A tracked robot's hull needs cross walls that keep its sides square; there are two in each hull, so 80 a year. The side walls' inner faces stand 1,056 mm apart and the belly's upper face is 192 mm above ground. Each track carries 22.6 kN at 205 mm outside its wall's outer face, which bends the wall with 4.6 kN m. At the rear position a round flywheel housing of 404 mm diameter lies across the bulkhead's middle, its centre 560 mm above ground, on soft mounts. Oil mist and water collect in the hull, and the belly's two open drains lie ahead of the front bulkhead and behind the rear one.

The track's load tries to fold the side walls about the belly, so the bulkhead must be tall at the walls and may be low in the middle. I make it 268 mm high at the sides and drop it to 138 mm between y = ±190. That leaves 28 mm under the flywheel housing, enough for the mounts to move.

A flat 12 mm S355 plate, laser-cut and welded to belly and walls, does the job with no bends. Three slots of 160 × 60 pass through it. The middle slot has 33 mm of plate below and 45 mm above, 99 mm apart between centres. If one bulkhead took the whole 4.6 kN m, that makes 46 kN over 33 × 12 mm, or 117 MPa, even without help from the belly. The inner corners of the top edge are rounded to 40 mm.

With the slots alone, the plate would dam the hull: they start 33 mm above the belly, so oil and water would stand that deep between the two bulkheads, and the oil can burn. So its lower edge has two half-round drain notches of 20 mm radius, at y = ±130, clear of the slots. The 118 mm of plate above each notch is the weakest section, and bears the 4.6 kN m at 165 MPa, which S355 takes.

CAD program (build123d, mm):

```python
"""Hull bulkhead."""

import math
from functools import cache
from build123d import *

PLATE = 12
HULL_Y = 540
INNER_Y = HULL_Y - PLATE
BELLY_Z = 180
FLOOR_Z = BELLY_Z + PLATE


def across(x=0):
    return Plane.YZ.offset(x)


def rim(points):
    """A closed outline through (u, v); a third number rounds that corner."""
    corners = []
    for before, here, after in zip(points[-1:] + points[:-1], points, points[1:] + points[:1]):
        p = Vector(*here[:2])
        if len(here) == 2:
            corners.append((p,))
            continue
        a, b = (Vector(*before[:2]) - p).normalized(), (Vector(*after[:2]) - p).normalized()
        half, r = math.acos(a.dot(b)) / 2, here[2]
        corners.append((p + a * (r / math.tan(half)), p + (a + b).normalized() * (r / math.sin(half) - r), p + b * (r / math.tan(half))))
    edges = []
    for corner, following in zip(corners, corners[1:] + corners[:1]):
        if len(corner) == 3:
            edges.append(Edge.make_three_point_arc(*corner))
        if (following[0] - corner[-1]).length > 1e-6:
            edges.append(Edge.make_line(corner[-1], following[0]))
    return Wire(edges)


def disc(centre, d):
    return Wire.make_circle(d / 2, Plane((*centre, 0)))


def slot(centre, length, width, angle=0):
    return Pos(*centre) * Rot(0, 0, angle) * stadium(length / 2 - width / 2, width / 2)


def stadium(half, r):
    return Wire([Edge.make_line((-half, -r), (half, -r)), Edge.make_three_point_arc((half, -r), (half + r, 0), (half, r)),
                 Edge.make_line((half, r), (-half, r)), Edge.make_three_point_arc((-half, r), (-half - r, 0), (-half, -r))])


def sketch(plane, outline, *openings):
    return plane * Face(rim(outline) if isinstance(outline, list) else outline, list(openings))


def pad(plane, height, outline, *openings, mode=Mode.ADD):
    extrude(sketch(plane, outline, *openings), height, dir=plane.z_dir, mode=mode)


def plate(plane, t, outline, *openings):
    """A plate that lies centred on the plane."""
    pad(plane.offset(-t / 2), t, outline, *openings)


@cache
def make_hull_bulkhead():
    with BuildPart() as p:
        plate(across(), PLATE, [(-INNER_Y, FLOOR_Z), (INNER_Y, FLOOR_Z), (INNER_Y, 460), (330, 460, 40), (190, 330, 40), (-190, 330, 40), (-330, 460, 40), (-INNER_Y, 460)],
              *[slot((y, 255), 160, 60) for y in (-420, 0, 420)])
        for y in (-130, 130):  # half-round notches, which drain the hull along the belly
            pad(across(-PLATE / 2), PLATE, disc((y, FLOOR_Z), 40), mode=Mode.SUBTRACT)
    return p.part


result = make_hull_bulkhead()
```
